- In a drone's camera gimbal this arm joins the pan motor to the roll motor.
- Datum: centre of the pan motor's top face, z up, y forward.
- Roll motor: axis along y at z = 119 mm. Its rear face lies at y = −94 mm, and the motor stands in front of it.
- Both motors: 60 mm across, four M3 threads on a 24 mm circle, on the diagonals, and a 10 mm hollow shaft for leads and centring.
- Keep clear: everything within 92 mm of the camera's tilt axis, which runs crosswise at y = 24, z = 119 mm.
- A fixed antenna's edge stands 145 mm from the pan axis, and the arm swings past it.
- Load: 40 N downwards, 5 mm ahead of the pan axis.
- The arm should be stiff and light. 40 a year.

The arm has to go back under the camera and up behind it. I give it one large bend, 56 mm in radius at the centre line, which stays outside the camera's space and avoids a weak corner.

The upright part bends most: 40 N × 106 mm = 4.2 N·m. Stiffness per gram comes from depth, so the section is two 2 mm skins, 14 mm apart overall and 25 mm wide, tied by ribs between five windows. Its section modulus is about 519 mm³, which gives 8 MPa there. A solid bar of that depth would be much heavier and hardly needed.

Both ends stay solid, as pads for the motor screws. A reamed 10 mm bore in each lets a pilot centre the motor and passes the leads.

The outer face ends 108 mm behind the pan axis, well inside the antenna. The whole side view is milled from one 6061 plate, and a jig drills the pads.

The part in build123d (millimetres):

```python
"""Pan arm. From the pan motor's top (the origin) back and up to the roll motor."""

from math import cos, radians, sin
from build123d import *

M3_CLEAR = 3.4
BOARD_Z, BOARD_T, HUB_GAP, PLATE_T = 439, 2, 40, 2
FLOOR_Z = BOARD_Z + BOARD_T
ROOF_Z = FLOOR_Z + HUB_GAP
TOP_Z = ROOF_Z + PLATE_T
STANDOFF_H = 20
DECK_Z = TOP_Z + STANDOFF_H
DECK_T = 3
DECK_TOP = DECK_Z + DECK_T
ISOLATOR_H = 20
PAN_Y, GIMBAL_Y, GIMBAL_Z = 30, 54, 672
GIMBAL_PLATE_Z = DECK_TOP + ISOLATOR_H
DRIVE_H = 24
DRIVE_BORE = 10
DRIVE_PCD = 24
PAN_Z = GIMBAL_PLATE_Z + DECK_T + DRIVE_H
YOKE_W, YOKE_DEPTH, YOKE_SKIN, YOKE_PAD = 25, 14, 2, 16
YOKE_Y = -80
ROLL_Y = YOKE_Y - YOKE_DEPTH - DRIVE_H
PAN_ARM_Y, PAN_ARM_BEND = GIMBAL_Y + ROLL_Y - PAN_Y, 56


def polar(radius, angle):
    return radius * cos(radians(angle)), radius * sin(radians(angle))


def ring_of(radius, count, start):
    return [polar(radius, start + 360 * k / count) for k in range(count)]


def frame(origin, z_dir=(0, 0, 1), x_dir=None):
    return Location(Plane(origin, x_dir=x_dir, z_dir=z_dir))


DRIVE_SCREWS = ring_of(DRIVE_PCD / 2, 4, 45)


def truss(path, windows):
    """A gimbal arm in outline: two skins along a centre line, tied by ribs between windows (from, to along the line)."""
    with BuildSketch(mode=Mode.PRIVATE) as arm:
        SlotArc(path, YOKE_DEPTH)
        for start, end in windows:
            SlotArc(path.trim(start / path.length, end / path.length), YOKE_DEPTH - 2 * YOKE_SKIN, mode=Mode.SUBTRACT)
    return arm.sketch


mid, back, rise, over = YOKE_DEPTH / 2, PAN_ARM_Y - YOKE_DEPTH / 2, GIMBAL_Z - PAN_Z, YOKE_PAD - 2
with BuildLine() as centre:
    FilletPolyline((over, mid), (back, mid), (back, rise + over), radius=PAN_ARM_BEND)
outline = truss(centre.wire(), [(34 + 31.5 * k, 52.5 + 31.5 * k) for k in range(5)])
with BuildPart() as arm:
    with BuildSketch(Plane.YZ):
        add(outline)
    extrude(amount=YOKE_W / 2, both=True)
    with Locations(Pos(0, 0, mid), frame((0, back, rise), (0, 1, 0), (1, 0, 0))):
        Hole(DRIVE_BORE / 2, mid)
        with Locations(*DRIVE_SCREWS):
            Hole(M3_CLEAR / 2, mid)

result = arm.part
```
